The closing springs of a circuit breaker sit on a rod whose lower end follows a crank. Their upper end needs an abutment that rocks with the rod and lets it slide through.
- Supports: two 4 mm steel plates, 51.5 mm apart inside, each with a 14 mm hole on the rocking axis.
- The rod is 10 mm across and crosses that axis 20.5 mm from the outer plate. It slides 50 mm.
- The springs' upper seat is a flat steel disc, 40 mm across with a 10.3 mm bore. Its back must lie 8 mm below the rocking axis and stay square to the rod.
- Thrust: up to 1350 N along the rod.
- Motion: about 10° each way, 10,000 operations, greased but not sealed.
- We build 1,500 breakers a year with one of these in each.

A round bar with a journal at each end does the rocking, and a flat across it carries the springs' seat. On a plain round the seat would touch along one line and could tip.

The body is 25 mm across. At 8 mm from the axis that gives a flat 19 mm wide, with 4.4 mm of seating on each side of the rod's hole. A 20 mm body would leave under 1 mm. The hole is 10.3 mm, so the rod slides freely.

The outer plate is nearer to the springs and takes 1350 x 33 / 55.5 = 800 N. On a journal 13.9 mm across, with 3.9 mm of it in the plate, that is 15 MPa. The body's shoulders leave 0.2 mm of side play between the plates.

I chose 42CrMo4 bought quenched and tempered: the journals are harder than the plates they rock in, and nothing needs heat treatment after machining. It is turned, then the flat and the hole are milled.

The model, in CadQuery:

```python
"""Trunnion. Rocks between the two plates; the spring rod slides through it.

z runs along the rocking axis, from the rod's middle toward the inner plate; the springs lie below, toward -y.
LEFT_FRAME (the inner plate's far face), CHEEK_FACE (the outer plate's inside) and SPRING_X (the rod's middle) are places across the breaker's width.
"""

import cadquery as cq

PLAY = 0.1  # a running pin is this much under its hole
FRAME_T = 4
LEFT_FRAME = -108
CHEEK_FACE = -163.5
SPRING_X = -143
TRUNNION_FLAT = 8
ROD_BORE = 10.3


def spindle(start, *steps, lead_in=0.4):
    """A turned piece along z from start, in steps of (diameter, length), with both ends chamfered."""
    part = cq.Workplane("XY")
    for diameter, length in steps:
        part = part.union(cq.Workplane("XY", origin=(0, 0, start)).circle(diameter / 2).extrude(length))
        start += length
    return part.faces("<Z or >Z").edges().chamfer(lead_in)


def trunnion_blank():
    reach = LEFT_FRAME - FRAME_T - CHEEK_FACE - 0.2
    return spindle(CHEEK_FACE - SPRING_X - FRAME_T + 0.1, (14 - PLAY, FRAME_T), (25, reach), (14 - PLAY, FRAME_T))


flat = cq.Workplane("XY").box(40, 20 - TRUNNION_FLAT, 70, centered=False).translate((-20, -20, -30))
bore = cq.Workplane("XZ").circle(ROD_BORE / 2).extrude(20, both=True)

result = trunnion_blank().cut(flat).cut(bore)
```
